A soft silicone finger has to stay on a gripper's palm under water pressure, and come off again with a screwdriver. This piece holds its root. Measure along the finger from its root end, and up from the palm's face.

- Finger: 10 mm wide and 2.75 high. A soft plug of 5 mm at 9.5 enters the palm and must stay seated.
- From 6.5 on, a water channel 6.5 mm wide runs under a 0.75 mm skin and must not be pinched. At 26 the skin rises into an arch, with a fillet from 25.25.
- Palm: pilot holes for ST2.2 × 9.5 tapping screws at 8, and holes of 2.4 mm, 4.4 deep, at 23; both 8.5 mm either side of the middle.
- Two guides on the palm, 0.9 high, run from 12 to 20, out to 6.6 mm from the middle.
- At 130 kPa the channel lifts with up to 16 N.
- Sixty a year, for sea water.

Only the two screws hold this clip down, so it should press close to them. The tunnel's roof is at 2.3 mm as far as the plug's centre and squeezes the root by 0.45 mm, or 16%. Over the next 2.5 mm it rises to 3.05 mm, clear of the finger; a squeeze further out would pry the clip up. Over the channel a 6.5 mm wide relief keeps the skin free, and it flares toward the arch.

Four posts stand on the palm and set the squeeze, however hard the screws are driven. Their roots are rounded R0.35. The ears start at 1.2 mm, above the guides. Two 2 mm pegs stop the clip from swinging.

It is printed in resin with the crown down, so tunnel, posts and pegs take no supports. The body is 20 × 22 mm. Each ear has a shallow trough.

The model, in build123d:

```python
"""Clip."""

from build123d import *

HEAD_D = 4
TAPPING_HEAD_D = 4.2
TAPPING_CLEAR = 2.6
FINGER_W = 10
RIBBON_T = 2  # Shore 40 A: the ribbon helps the membrane's arch, the main spring that opens the finger
MEMBRANE_T = 0.75  # Shore 20 A, with the hoop mesh in it
CHANNEL_W = 6.5
CHANNEL_FROM = 6.5
FEED_AT = 9.5
CLIP_FROM, CLIP_L, CLIP_W, CLIP_R = 5.5, 20, 22, 1.5
EAR_FROM, EAR_TOP, CROWN_TOP = 1.2, 3.2, 4.4
CROWN_W, CROWN_BASE = 11.6, 13.6
SQUEEZE, TUNNEL_PLAY, TUNNEL_LEAD, HEAD_PLAY = 0.45, 0.3, 0.4, 0.2
SQUEEZE_RAMP, POST_ROOT_R = 2.5, 0.35
RELIEF_FLARE, RELIEF_RISE = 3, 0.25
CLIP_SCREW_AT, PEG_AT, EAR_Y = 8, 23, 8.5
PEG_D = 2
PEG_L = 4
PEG_CHAMFER = 0.3
POST_D = 4.2
TROUGH_W, TROUGH_H = 3, 0.4
BASE = (Align.CENTER, Align.CENTER, Align.MIN)
HUNG = (Align.CENTER, Align.CENTER, Align.MAX)

roof, relief = RIBBON_T + MEMBRANE_T - SQUEEZE, RIBBON_T + MEMBRANE_T + TUNNEL_PLAY
tunnel, end = FINGER_W / 2 + TUNNEL_PLAY, CLIP_FROM + CLIP_L
screws = [(CLIP_SCREW_AT, side * EAR_Y) for side in (-1, 1)]
pegs = [(PEG_AT, side * EAR_Y) for side in (-1, 1)]
with BuildPart() as clip:
    with BuildSketch(Plane.XY.offset(EAR_FROM)):
        with Locations((CLIP_FROM + CLIP_L / 2, 0)):
            RectangleRounded(CLIP_L, CLIP_W, CLIP_R)
    extrude(amount=EAR_TOP - EAR_FROM)
    with BuildSketch(Plane.YZ.offset(CLIP_FROM)):
        Polygon((-CROWN_BASE / 2, EAR_TOP), (CROWN_BASE / 2, EAR_TOP), (CROWN_W / 2, CROWN_TOP), (-CROWN_W / 2, CROWN_TOP), align=None)
    extrude(amount=CLIP_L)
    fillet(clip.edges().group_by(Axis.Z)[-1].filter_by(Axis.X), CLIP_R)
    # The tunnel squeezes the rims of the finger's root and keeps its plug in the socket
    with BuildSketch(Plane.YZ.offset(CLIP_FROM)):
        Polygon((-tunnel - TUNNEL_LEAD, EAR_FROM), (tunnel + TUNNEL_LEAD, EAR_FROM), (tunnel, roof), (-tunnel, roof), align=None)
    extrude(amount=CLIP_L, mode=Mode.SUBTRACT)
    # Past the plug the roof rises clear of the finger, so that the squeeze bears between the screws and doesn't pry the clip up
    with BuildSketch(Plane.XZ):
        Polygon((FEED_AT, roof), (end, roof), (end, relief), (FEED_AT + SQUEEZE_RAMP, relief), align=None)
    extrude(amount=tunnel, both=True, mode=Mode.SUBTRACT)
    # A relief keeps the channel open, and flares toward the membrane's arch
    with BuildSketch():
        with Locations((CHANNEL_FROM + CLIP_L, 0)):
            SlotOverall(2 * CLIP_L, CHANNEL_W)
    extrude(amount=relief, mode=Mode.SUBTRACT)
    with BuildSketch(Plane.XZ):
        Polygon((end - RELIEF_FLARE, relief), (end, relief), (end, relief + RELIEF_RISE), align=None)
    extrude(amount=CHANNEL_W / 2, both=True, mode=Mode.SUBTRACT)
    # Four posts set the squeeze; two pegs keep the clip in line
    with Locations(*screws, *pegs):
        Cylinder(POST_D / 2, EAR_FROM, align=BASE)
    fillet(clip.edges(Select.LAST).filter_by(GeomType.CIRCLE).group_by(Axis.Z)[-1], POST_ROOT_R)
    with Locations(pegs):
        Cylinder(PEG_D / 2, PEG_L, align=HUNG)
    chamfer(clip.edges().group_by(Axis.Z)[0], PEG_CHAMFER)
    with BuildSketch(Plane.XY.offset(EAR_TOP)):
        with Locations([((CLIP_SCREW_AT + HEAD_D + PEG_AT) / 2, y) for _, y in pegs]):
            SlotCenterToCenter(PEG_AT - CLIP_SCREW_AT - HEAD_D, TROUGH_W)
    extrude(amount=-TROUGH_H, mode=Mode.SUBTRACT)
    with Locations(screws):
        Cylinder(TAPPING_CLEAR / 2, EAR_TOP, align=BASE, mode=Mode.SUBTRACT)
    with Locations([(x, y, EAR_TOP) for x, y in screws]):
        Cylinder(TAPPING_HEAD_D / 2 + HEAD_PLAY, CROWN_TOP, align=BASE, mode=Mode.SUBTRACT)

result = clip.part
```
